While an operator loads it, a wafer cassette lies on its two rear ribs. This arm supports one rib and keeps the cassette from sliding off.

Origin: the rib's centre plane (X, outward), 42 mm behind the pivot (Y, rearward), on the platform's top (Z).

- The rib, 3.4 thick, runs along Z with its rear edge at Y −7.
- Four rollers bear on it at Z 60, 100, 140 and 180: 17 across, 12 in their middle seat, 9.4 long, on 3 mm axles.
- The cassette is lifted in over 8 mm pads, so its top reaches Z 211.2. It then slides 5° downhill, toward +Z.
- The platform offers an M4 screw from below at X 13, Y −13, and a 3 mm pin hole at X 20.5, Y −13.

Someone may push the tip; the drive's clutch gives way at 5 N m, which is 28 N there. But 4° past the loading position the holder meets a hard stop; against that, or sideways, the clutch does not limit the push. Hands touch the arm. 120 a year.

The platform's fixing lies outboard of the rib and in front of the rollers' line, so the arm cannot be a straight post. I mill it from 6061-T6 as a 16 × 12 mm bar that steps over, between Z 30 and 48, to a leg of 16 × 14. The leg stands 6.3 mm beside the rib.

The rollers run in slots of 10 × 23 mm, with 0.3 mm at each end. Their axles sit 1 mm in front of the bar's middle, which puts the 12 mm seats on the rib's edge. The axles are pressed into 2.98 mm holes through both cheeks.

On top, a finger reaches 14 mm forward at Z 215. The cassette passes under it with 3.8 mm to spare, helped by a 3 mm bevel.

Hands touch the arm, and sharp milled edges could cut them, so all outer edges that the model draws sharp are broken by 0.3 mm on the mill. Only those round the foot's sole are just deburred: they lie on the platform, out of reach, and a 0.3 mm break there would shorten the foot screw's 5 mm lever and raise its load from 3.5 to 3.8 kN.

In the bar, the cheeks beside the lowest slot are weakest: 28 N × 172 mm over 2 × 3 × 12²/6 = 144 mm³ gives about 33 MPa, far below yield. Where the clutch does not help, the arm bears 80 N: 96 MPa in the cheeks and, at worst, sideways, 80 N × 221/5 = 3.5 kN on the foot's one M4 screw, which is the arm's weakest point and must be tightened to 4 kN. A person can lean on it harder than that, so the loading instructions must forbid it.

The model, in CadQuery:

```python
"""Stop arm. The far arm, on a leg beside the cassette's rib. Its finger keeps the cassette on the rollers while they slope down toward the operator"""

import cadquery as cq

PITCH = {2: 0.4, 2.5: 0.45, 3: 0.5, 4: 0.7, 5: 0.8, 6: 1}
TIGHT = -0.02
RECEIVER = (16, 12, 138)
RECEIVER_SCREW = -3
RECEIVER_DOWEL = 4.5
FINGER_AT, FINGER, FINGER_BEVEL = 215, (6, 14), 3  # the cassette drops in between the finger and the platform's pads, with 3.8 to spare
CRANK, CRANK_R = (30, 48), 6.5  # the heights between which the far arm steps over to its foot
ROLLER_Z, ROLLER_OFF, ROLLER_SLOT, SLOT_BEVEL = ((23, 56, 89, 122), (60, 100, 140, 180)), -1, (10, 23), 1  # roller heights: first for the arm at the other rib, then for this one
AXLE_D = 3


def turned(profile, origin):
    """A solid of revolution about Z from (diameter, z)."""
    points = [(d / 2, z) for d, z in profile]
    return cq.Workplane("XZ", origin=origin).polyline(points).close().revolve(360, (0, 0), (0, 1))


def blind(d, depth, origin):
    """A reamed dowel hole that ends in the drill's point."""
    return turned([(0, 0), (d + 0.6, 0), (d, 0.3), (d, depth), (d - 0.2, depth), (d - 0.2, depth + 0.6), (0, depth + 0.6 + 0.3 * (d - 0.2))], origin)


def tapped(d, depth, origin):
    """A blind thread, drilled three pitches deeper."""
    core, end = d - PITCH[d], depth + 3 * PITCH[d]
    return turned([(0, 0), (d, 0), (d, depth), (core, depth), (core, end), (0, end + 0.3 * core)], origin)


STOP_FOOT = (RECEIVER[0], -(RECEIVER[1] + FINGER[1]) / 2)  # from the far arm's bar: outboard, and in front


def roller_bar(outline, heights):
    """A rib of the cassette lies on its four rollers"""
    width, thickness, _ = RECEIVER
    back = cq.Workplane("XZ", origin=(0, thickness / 2, 0))
    slots = (
        back.pushPoints([(0, z) for z in heights])
        .rect(*ROLLER_SLOT)
        .extrude(thickness)
        .edges("|Y")
        .fillet(3.2)
    )
    axles = (
        cq.Workplane("YZ", origin=(-width / 2, 0, 0))
        .pushPoints([(ROLLER_OFF, z) for z in heights])
        .circle((AXLE_D + TIGHT) / 2)
        .extrude(width)
    )
    slot_edges = cq.selectors.BoxSelector(
        (-width / 2 + 1, -thickness, heights[0] - ROLLER_SLOT[1]),
        (width / 2 - 1, 0, heights[-1] + ROLLER_SLOT[1]),
    )
    return (
        back.polyline(outline).close().extrude(thickness)
        .cut(slots)
        .faces("<Y").edges(slot_edges).chamfer(SLOT_BEVEL)
        .cut(axles)
    )


half, top, corner, (x, y) = RECEIVER[0] / 2, FINGER_AT + FINGER[0], 2, STOP_FOOT
front = cq.Workplane("XZ", origin=(0, -RECEIVER[1] / 2, 0))
finger = front.center(0, FINGER_AT + FINGER[0] / 2).rect(RECEIVER[0], FINGER[0]).extrude(FINGER[1])
foot = front.center(x, CRANK[1] / 2).rect(RECEIVER[0], CRANK[1]).extrude(FINGER[1])

# outer edges drawn sharp are broken by 0.3 on the mill; those round the foot's sole are only deburred
result = (
    roller_bar([(-half, CRANK[0]), (x + half, CRANK[0]), (x + half, CRANK[1]), (half, CRANK[1]), (half, top), (-half, top)], ROLLER_Z[1])
    .edges(cq.selectors.NearestToPointSelector((half, 0, CRANK[1]))).fillet(CRANK_R)
    .union(finger)
    .edges("|Y and >Z").fillet(corner)
    .faces("<Y").edges("<Z").chamfer(FINGER_BEVEL)
    .union(foot)
    .cut(tapped(4, 7.5, (x + RECEIVER_SCREW, y, 0)))
    .cut(blind(3 + TIGHT, 5, (x + RECEIVER_DOWEL, y, 0)))
)
```
